- Job: the fixed axle on which a socket ring turns above a prosthetic elbow, and the bolt that clamps its friction brake.
- Datum: top face of a 2.5 mm aluminium base plate with a 6.1 mm hole.
- Below: an aluminium body tapped M6, thread 8.5 mm deep.
- Above, in order: a plain bush of 8 mm bore, from 0.7 to 3.7 mm; a washer from 3.7 to 5.2 mm, which must not turn on this part and has a hole of 8.15 mm with flats 6.15 mm apart; disc springs of 8.2 mm bore, up to 7.5 mm; a thin M8 nut, up to 11.5 mm.
- A cover leaves 12 mm of height.
- Loads: 1,400 N of tension, and about 1 N m of drag through the washer.
- Sweat and damp. One per arm, 1,000 a year.

Tension settles the smallest section. The M6 end has a stress area of 20.1 mm², so 1,400 N gives 70 MPa, which 42CrMo4 takes easily. The stud is turned, threaded at both ends and zinc plated against damp.

The M6 end is 10 mm long: 2.5 mm passes the plate and 7.5 mm goes into the body. The step up to 7.94 mm forms a shoulder that clamps the plate. That diameter also runs in the 8 mm bush with 0.06 mm of play.

Two flats, 6 mm apart, begin 2.8 mm above the plate. The bush keeps a full round journal below them, and the washer finds its flats on a plain land before the M8 thread starts. The same flats take the spanner that tightens the stud. It ends level with the nut at 11.5 mm, under the cover.

The model, in CadQuery:

```python
"""Turntable stud."""

import cadquery as cq

JOURNAL_D, PLAY = 8, 0.06
BUSH_FLANGE_T = 0.5
NUT_M = 8
NUT_H = 4
KEY_AF = 6
KEY_T = 1.5
TABLE_SPRING, TABLE_SPRINGS = dict(outside=18, inside=8.2, t=1, high=1.15), 2    # in series, each 1.5 high when free: 1400 N on 0.7 mm of travel
SPRING_SEAT = BUSH_FLANGE_T + KEY_T
NUT_SEAT = SPRING_SEAT + TABLE_SPRINGS * TABLE_SPRING["high"]
LINING_T = 1
RING_FLOOR = 2.2
RING_HUB = RING_FLOOR
STUD_M = 6
STUD_IN = 10
STUD_FLATS = 2.8
STUD_TOP = LINING_T + RING_HUB + NUT_SEAT + NUT_H

thread = cq.Workplane("XY").circle(STUD_M / 2).extrude(-STUD_IN).faces("<Z").chamfer(0.7)
journal = cq.Workplane("XY").circle((JOURNAL_D - PLAY) / 2).extrude(STUD_TOP).faces(">Z").chamfer(0.8)

# flats for the key washer and the spanner
flats = (
    cq.Workplane("XY", origin=(0, 0, STUD_FLATS))
    .rarray(1, KEY_AF + NUT_M, 1, 2)
    .rect(NUT_M, NUT_M)
    .extrude(STUD_TOP)
)

result = journal.union(thread).cut(flats)
```
